We need the lower end plate of a sliding carriage that a ball screw drives in a prosthetic knee. Measure from the screw's axis and from the face that the lower spring stands on, in mm.

A tube ends here: spigot 13 across and 12 long, with its shoulder on the spring face. A guide rod, 8 across with an M5 thread in its end, stands 20 behind and ends 2 below the face. Round it stands a spring 15.6 across. Two 4 mm pins, 20 long, 11.5 either side of the rod, must stand 15 above the face; they take up to 2.7 kN downward. Sliding blocks with 4 mm stems guide the carriage: stems 36 behind and 4 below the face, seated at 22.5 either side.

Tie rods move at 15.9 to 19.9 either side, from 2.5 to 28 behind. From 15 to 40 behind the axis there is 8.5 of room below the face; farther back, a motor's hood and the foot of a strut are in the way. Three a year, used dry.

The load stands 20 mm behind the screw, so 2.7 kN tips the carriage with 54 N m. The plate must hand its share to the guide blocks as well as hold the tube.

It is milled from 7075, 8 thick, which stays inside the 8.5 of room. Beside the tie rods it is only 30 wide, 0.9 clear of each. Behind them two wings, 7 deep, reach out to the guide blocks. Their stems press into reamed holes in the wings' ends.

Round the tube a hub goes 4 deeper, where there is room, so the spigot is held over its full 12. The guide rod sits 2 deep in the spring face, and a countersunk M5 from below draws it in. The stop pins press into holes 5 deep, which leaves 15 standing. The back is hollowed between the wings.

The part in build123d (millimetres):

```python
"""Carriage foot. The screw's axis is z, and y points back; z = 0 is the plate's underside, and the spring face lies at z = 8."""

from math import acos, atan2, cos, hypot, pi, sin
from build123d import *

CLEAR = {2: 2.4, 2.5: 2.9, 3: 3.4, 4: 4.5, 5: 5.5, 6: 6.6}  # ISO 273, medium
SUNK_HEAD = 2.24  # ISO 10642: across, in diameters
DOWEL = (4, 8)  # ISO 2338
PRESS = 0.02
FRAME_HALF = 23
GUIDE_BACK = 20
GUIDE_D = 8
CARRIAGE_Z = 305
END_T = 8
END_R = 10.5
END_HALF = 15
FOOT_HUB = 4
FOOT_WAY = 36
WAY_DEPTH = 2
GIB_T = 2.4
GIB_STEM = 6
WING_W = 7
STRUT_ROOM = 13.3
BASELINE_GIVE = 10
FOOT_STOP_L = 20
SPRING_STOP_X, HEAD_STOP_BACK = 11.5, 4
TUBE_SPIGOT = 13
GUIDE_SINK = 2
SLIDER_Z = 359.5
SLIDER_DROP = 14.5
SLIDER_W = 14
X, Y, Z = Vector(1, 0, 0), Vector(0, 1, 0), Vector(0, 0, 1)
LOW = (Align.CENTER, Align.CENTER, Align.MIN)
BOTH = (1, -1)


def level(z):
    return Plane.XY.offset(z)


def facing(point, out):
    """The place of a part whose own z looks along out."""
    return Plane(origin=point, x_dir=Y if abs(out.X) > 0.9 else (X - out * out.X).normalized(), z_dir=out).location


def wrap(circles):
    """The outline of a band drawn counter-clockwise round circles (u, v, r); it passes a negative radius as a hollow."""
    spans = []
    for (u0, v0, r0), (u1, v1, r1) in zip(circles, circles[1:] + circles[:1]):
        out = atan2(v1 - v0, u1 - u0) - acos((r0 - r1) / hypot(u1 - u0, v1 - v0))
        spans.append((out, (u0 + r0 * cos(out), v0 + r0 * sin(out)), (u1 + r1 * cos(out), v1 + r1 * sin(out))))
    with BuildSketch(mode=Mode.PRIVATE) as sketch:
        with BuildLine():
            for (u, v, r), (before, _, start), (after, end, onward) in zip(circles, spans[-1:] + spans, spans):
                turn = (after - before) % (2 * pi) if r > 0 else -((before - after) % (2 * pi))
                if r and 1e-6 < abs(turn) < 2 * pi - 1e-6:
                    ThreePointArc(start, (u + r * cos(before + turn / 2), v + r * sin(before + turn / 2)), end)
                Line(end, onward)
        make_face()
    return sketch.sketch


def plate(outline, plane, thickness, mode=Mode.ADD):
    extrude(plane * outline, amount=abs(thickness), dir=plane.z_dir * (1 if thickness > 0 else -1), mode=mode)


def spun(profile):
    """The solid of a half section of (radius, z), turned about z."""
    with BuildPart(mode=Mode.PRIVATE) as part:
        with BuildSketch(Plane.XZ):
            Polygon(*[p for p, q in zip(profile, profile[1:] + profile[:1]) if p != q], align=None)
        revolve(axis=Axis.Z)
    return part.part


def holes(points, out, *steps, lead=0, far=0):
    """Holes from the face that looks along out; steps as (diameter, depth); lead and far chamfer the two mouths."""
    line = [(d / 2, -z) for (d, depth), (_, start) in zip(steps, ((0, 0), *steps)) for z in (start, depth)]
    (r0, _), (r1, z1) = line[0], line[-1]
    tool = spun([(0, 0), (r0 + lead, 0), (r0, -lead), *line[1:-1], (r1, z1 + far), (r1 + far, z1), (0, z1)])
    with Locations(*[facing(p, out) for p in points]):
        add(tool, mode=Mode.SUBTRACT)


def sunk(points, out, d, depth):
    holes(points, out, (CLEAR[d], depth), lead=(SUNK_HEAD * d - CLEAR[d]) / 2)


def on_level(z, points):
    return [(x, y, z) for x, y in points]


WING_HALF = FRAME_HALF + WAY_DEPTH - 0.1 - GIB_T
HEAD_STOPS, FOOT_STOPS = [[(hand * SPRING_STOP_X, GUIDE_BACK + back) for hand in BOTH] for back in (HEAD_STOP_BACK, 0)]
BASELINE_L = SLIDER_Z - CARRIAGE_Z - END_T
FOOT_STOP_OUT = BASELINE_L - SLIDER_DROP - SLIDER_W / 2 - BASELINE_GIVE


def carriage_end(way):
    """The springs push behind the screw; wings pass behind the tie rods and hand that moment, and the screw's torque, to the guide blocks."""
    front, back = way - WING_W / 2, way + WING_W / 2
    right = [(END_HALF - 8, GUIDE_BACK, 8), (END_HALF + 3.2, front - 3.2, -3.2), (WING_HALF - 1, front + 1, 1), (WING_HALF - 1, back - 1, 1), (STRUT_ROOM + 1, back - 1, 1)]
    plate(wrap([(0, 0, END_R), *right, (0, way + 6.5, -STRUT_ROOM), *[(-x, y, r) for x, y, r in right[::-1]]]), level(0), END_T)  # the plate with its wings
    for hand in BOTH:
        holes([(hand * WING_HALF, way, END_T / 2)], X * hand, (DOWEL[0] - PRESS, GIB_STEM + 1), lead=0.3)


with BuildPart() as part:
    carriage_end(FOOT_WAY)
    with Locations((0, 0, -FOOT_HUB)):
        Cylinder(END_R - 0.5, FOOT_HUB, align=LOW)
    holes(on_level(END_T, FOOT_STOPS), Z, (DOWEL[0] - PRESS, FOOT_STOP_L - FOOT_STOP_OUT), lead=0.3)
    holes([(0, 0, END_T)], Z, (TUBE_SPIGOT + PRESS, END_T + FOOT_HUB), lead=0.3)
    sunk([(0, GUIDE_BACK, 0)], -Z, 5, END_T)
    holes([(0, GUIDE_BACK, END_T)], Z, (GUIDE_D, GUIDE_SINK))

result = part.part
```
